- Rides on a turning feed disc under a heap of tennis balls (67 mm) and breaks the arches that would stop them falling into the pockets.
- Datum: the disc's axis and top face.
- Socket in the disc: 30.3 mm at the mouth, narrowing by 1° a side, 38 deep. Two bosses for 3.5 screws lie 24 either side of the axis.
- The disc's four pockets, 75 wide under their funnels, lie 65 from the axis, at 45° to the line of the bosses. A ball must be able to drop into each.
- The hopper leaves a radius of 140 free from 40 above the disc. It is lifted on and off over the stirrer, and its neck has a radius of only 122.
- A spring leaf, fixed to the hopper, reaches in to 60 from the axis. Its top is 12 above the disc there and 17 at the disc's edge; the stirrer passes over it.
- Turns at up to 45°/s, both ways. The drive stalls at 7 N m, so a trapped ball must not lock it.
- Dry, with felt dust.
- Quantity: 3,000 a year.

A stiff arm would jam against the first ball that can't move, so the whole piece is natural rubber of 80 Shore A, moulded in one.

Its single finger is 115 long and leans 70° from upright. It reaches 116 from the axis, inside the 140 that is free and the neck's 122, and sweeps through the lowest layer, where arches stand. It starts from a stem 22 high and so passes more than 20 above the leaf. It points between two pockets and stays 36 from their centres, so that a ball drops past it. The leaf comes and goes with the hopper and would catch a finger that stands over it, so the disc must be stopped with the finger at least 45° from the leaf's middle before the hopper is lifted off or put on.

The finger tapers from 22 to 15 mm. With a modulus near 10 MPa, 5 N at its tip bends it by about 30 mm. It therefore folds round a stuck ball at a small part of the drive's torque.

A hollow plug, 25 deep and tapered like the socket, centres it and takes the tilting load. Two ears on a 6 mm foot are screwed to the bosses, and they carry the drive, since a round plug alone would turn in its socket.

The part in build123d (millimetres):

```python
"""Stirrer. A rubber finger, 80 Shore A, that plugs the disc's cup and sweeps the layer where the balls would arch; it bends round those that can't give way."""

import math
from build123d import *

DRAFT = 1
DISC_H = 54
DISC_WALL = 2.5
DISC_HUB_H = 14
DISC_CUP_R = 17
STIRRER_FOOT = 6
STIRRER_PLUG = 25
STIRRER_STEM = 24
STIRRER_KNEE = 22
STIRRER_SCREW_R = 24
STIRRER_L, STIRRER_LEAN, STIRRER_ROOT, STIRRER_TIP = 115, 70, 22, 15


def tan(degrees):
    return math.tan(math.radians(degrees))


def polar(radius, degrees, about=(0, 0)):
    return (about[0] + radius * math.cos(math.radians(degrees)), about[1] + radius * math.sin(math.radians(degrees)))


def ring(radius, count, start=0):
    return [polar(radius, start + 360 * k / count) for k in range(count)]


def belt(circles):
    """The outline that a band takes round circles (u, v, radius), listed counter-clockwise."""
    runs = []
    for (u0, v0, r0), (u1, v1, r1) in zip(circles, circles[1:] + circles[:1]):
        out = math.degrees(math.atan2(v1 - v0, u1 - u0) - math.acos((r0 - r1) / math.hypot(u1 - u0, v1 - v0)))
        runs.append((polar(r0, out, (u0, v0)), polar(r1, out, (u1, v1))))
    with BuildSketch() as outline:
        with BuildLine():
            for (a, b), (c, _) in zip(runs, runs[1:] + runs[:1]):
                TangentArc(b, c, tangent=Line(a, b) % 1)
        make_face()
    return outline.sketch


DISC_CUP_Z = DISC_HUB_H - 1
STIRRER_SCREWS = ring(STIRRER_SCREW_R, 2, 90)


def stirrer_hollows():
    """The hollow of the plug, and the holes for the two screws."""
    hollow = Solid.make_cone(DISC_CUP_R / 2, DISC_CUP_R / 2 - STIRRER_PLUG * tan(5), STIRRER_PLUG, Plane.XY.offset(-STIRRER_PLUG))
    return [hollow] + [Solid.make_cone(2, 1.9, STIRRER_FOOT, Plane((*p, 0))) for p in STIRRER_SCREWS]


def stirrer_body():
    mouth = DISC_CUP_R - DISC_WALL + (DISC_H - DISC_CUP_Z - DISC_WALL) * tan(DRAFT)
    stem, root, tip = STIRRER_STEM / 2, STIRRER_ROOT / 2, STIRRER_TIP / 2
    with BuildPart() as arm:
        with BuildSketch(Plane.XZ):
            with BuildLine():
                Polyline((0, STIRRER_L + tip), (0, 0), (root, 0), (tip, STIRRER_L))
                RadiusArc((tip, STIRRER_L), (0, STIRRER_L + tip), -tip)
            make_face()
        revolve(axis=Axis.Z)
    with BuildPart() as body:
        with BuildSketch(Plane.YZ) as section:
            with BuildLine():
                Polyline((0, STIRRER_KNEE + stem), (0, -STIRRER_PLUG), (mouth - STIRRER_PLUG * tan(DRAFT), -STIRRER_PLUG), (mouth, 0), (mouth + 2, STIRRER_FOOT), (stem, 2 * STIRRER_FOOT), (stem, STIRRER_KNEE))
                RadiusArc((stem, STIRRER_KNEE), (0, STIRRER_KNEE + stem), -stem)
            make_face()
            chamfer(section.vertices().group_by(Axis.Y)[0].sort_by(Axis.X)[-1], 1)
        revolve(axis=Axis.Z)
        extrude(belt([(*p, radius) for ear in STIRRER_SCREWS for p, radius in ((ear, 7), ((0, 0), DISC_CUP_R + 2))]), STIRRER_FOOT, dir=(0, 0, 1))
        with Locations(Pos(0, 0, STIRRER_KNEE) * Rot(0, -STIRRER_LEAN, 0)):
            add(arm.part)
    return body.part


with BuildPart() as stirrer:
    add(stirrer_body())
    add(stirrer_hollows(), mode=Mode.SUBTRACT)

result = stirrer.part
```
